- Removable cover over the cable-lug compartment of a panelboard. It must come off alone, with the cabinet's doors (open) and trims still on.
- Datum: the supports' top plane is z = 0; the near edge's middle is x = y = 0.
- M6 screws from the front: at (-320, 22) and (189, 22), on seats 1.52 mm below z = 0; at (-353, 253.5) and (255, 253.5), on seats at z = 0.
- Brackets under the far screws fill x = -388 to -335 and 237 to 290, from y = 233.5 to 273.5.
- The fixed lug wall carries the near edge. It is bent down at y = 0; its top lies at z = 0 out to x = ±454.5 and as far as y = 40, but only to y = 11 from x = -338 to 131 and from 171 to 360.
- A fixed safety panel lies below, its top 18.3 mm under z = 0. Its two screw heads, at (-319, 253.5) and (221, 253.5), reach up to 14.5 mm under z = 0.
- A fixed trim lip above ends at y = 264.5.
- The open doors overhang the sides from x = ±392, about 16 mm up there and dipping to 10.5 mm up near x = ±414. No gap may show between them. Below the overhang the space is free out to x = ±428.
- Earthed, indoors; handled by one person.
- 2,000 a year.

The clear opening between the open doors is 784 mm, and the cover must close all of it. I make it 816 mm wide, so its sides tuck under the doors. To take it out, slide it 20 mm: the free edge is then 388 mm from the middle, inside the door's 392, and lifts. The length of 263 mm passes the trim lip by 1.5 mm.

Steel 1.52 mm thick keeps it near 2.7 kg. Flanges 10 mm deep at the sides and 15 mm at the far edge stiffen it. The far flange is broken where the brackets stand, with room for the 20 mm slide.

The two near screws sit in dimples 1.52 mm deep, which reach down to their lower seats. Turret punching forms dimples and holes in one set-up; the brake then bends the flanges. Powder coat is masked at the screws, so they earth it.

The model, in build123d:

```python
"""Lug cover. Comes off alone, with doors and trims on: with its four screws out it slides 20 toward +x,
and its other edge is lifted past the open door at -x.
Here z = 0 is the cover's front face, 1.52 above the supports' top plane."""

from math import radians, tan
from build123d import *

def spaced(count, pitch, middle=0):
    """Evenly spaced places about a middle."""
    return [middle + pitch * (i - (count - 1) / 2) for i in range(count)]


GA16 = 1.52
RELIEF = 0.5  # corner notches reach this far past a bend
M6_CLEAR = 7
COVER_HOLE = 8  # wide clearance for M6 screws that are placed across bends
POLE, POLES = 38.1, 15
BAY_Y, BAY_L = -120, POLES * POLE + 1.5  # middle and length of the breaker bay, in the cabinet's frame; the cover starts at its far end
BAY_NEAR, BAY_FAR = spaced(2, BAY_L, BAY_Y)
LUG_COVER_X, LUG_COVER_L = 408, 263  # it ends under the doors' heels, and just short of the end trim's lip
COVER_FLANGE, COVER_FLANGE_X = 15, [(-330, 150), (294, LUG_COVER_X)]  # the far flange leaves room for the cover brackets as the cover slides
COVER_RIM, COVER_RIM_Y = 10, (44, 228)  # the side flanges
FAR_SCREW_Y = 420
FACE_SCREW_Y = 188.5
DIMPLE_D, DIMPLE_H = 16.5, GA16
FAR_SCREW_X = (-353, 255)
FACE_SCREW_X = (-320, 189)
DRAFT = 1.5
UP = (Align.CENTER, Align.CENTER, Align.MIN)
FLIP = Rot(180, 0, 0)
FACE_SCREWS = [(x, FACE_SCREW_Y) for x in FACE_SCREW_X]
FAR_SCREWS = [(x, FAR_SCREW_Y) for x in FAR_SCREW_X]


def across(axis, at):
    """The sketch plane square to an axis: y and z for "x", x and z for "y", x and y for "z"."""
    return {"x": Plane.YZ.offset(at), "y": Plane.XZ.offset(-at), "z": Plane.XY.offset(at)}[axis]


def outline(corners):
    """A closed sketch; a corner's third number is its radius."""
    with BuildSketch(mode=Mode.PRIVATE) as shape:
        Polygon(*[corner[:2] for corner in corners], align=None)
        for u, v, radius in [corner for corner in corners if len(corner) == 3]:
            fillet(shape.vertices().sort_by_distance((u, v, 0))[0], radius)
    return shape.sketch


def prism(axis, start, end, corners, mode=Mode.ADD):
    """Extrudes an outline along an axis."""
    extrude(across(axis, start) * outline(corners), end - start, dir=[float(axis == name) for name in "xyz"], mode=mode)


def oblong(u0, u1, v0, v1, *radius):
    """The corners of a rectangle between two pairs of edges."""
    return [(u0, v0, *radius), (u1, v0, *radius), (u1, v1, *radius), (u0, v1, *radius)]


def fold(axis, start, end, line, t, radius=None):
    """Adds sheet that is bent about an axis. The line follows one face, with the metal on its left."""
    radius = radius or t
    points = [Vector(p) for p in line]
    ways = [(b - a).normalized() for a, b in zip(points, points[1:])]
    face, back = [], []
    for p, before, after in zip(points, ways[:1] + ways, ways + ways[-1:]):
        q = p + Vector(0, 0, 1).cross(before + after) * (t / (1 + before.dot(after)))
        turn = before.cross(after).Z
        radii = ([radius + t], [radius]) if turn > 0 else ([radius], [radius + t]) if turn < 0 else ([], [])
        face.append((p.X, p.Y, *radii[0]))
        back.append((q.X, q.Y, *radii[1]))
    prism(axis, start, end, face + back[::-1])


def setback(t):
    """From a flange's outer face to the end of its corner notch."""
    return 2 * t + RELIEF


def holes(axis, start, end, points, d):
    """Cuts round holes along an axis."""
    with BuildSketch(across(axis, start), mode=Mode.PRIVATE) as circles:
        with Locations(*points):
            Circle(d / 2)
    extrude(circles.sketch, end - start, dir=[float(axis == name) for name in "xyz"], mode=Mode.SUBTRACT)


def drafted(root, tip, points, r, mode=Mode.ADD, draft=DRAFT):
    """Round bosses or cored holes that narrow from the level of their root to that of their tip."""
    with Locations(*[Pos(x, y, root) * (Rot(0, 0, 0) if tip > root else FLIP) for x, y in points]):
        Cone(r, r - abs(tip - root) * tan(radians(draft)), abs(tip - root), align=UP, mode=mode)


def dimples(points, depth=DIMPLE_H):
    """Sunk seats for screw heads in a cover's face."""
    for z, mode in ((-GA16, Mode.ADD), (0, Mode.SUBTRACT)):
        drafted(z, z - depth, points, DIMPLE_D / 2 + depth, mode, draft=45)
    holes("z", -GA16 - depth, 0, points, COVER_HOLE)


x, y, notch, (start, end) = LUG_COVER_X, LUG_COVER_L, setback(GA16), COVER_RIM_Y
with BuildPart() as cover:
    prism("z", -GA16, 0, oblong(notch - x, x - notch, 0, y - notch))  # the near edge lies on the lug wall's bend
    fold("y", start, end, [(x, -COVER_RIM), (x, 0), (-x, 0), (-x, -COVER_RIM)], GA16)
    for left, right in COVER_FLANGE_X:
        fold("x", left, min(right, x - notch), [(y, -COVER_FLANGE), (y, 0), (0, 0)], GA16)
    dimples([(u, v - BAY_FAR) for u, v in FACE_SCREWS])
    holes("z", -GA16, 0, [(u, v - BAY_FAR) for u, v in FAR_SCREWS], M6_CLEAR)

result = cover.part
```
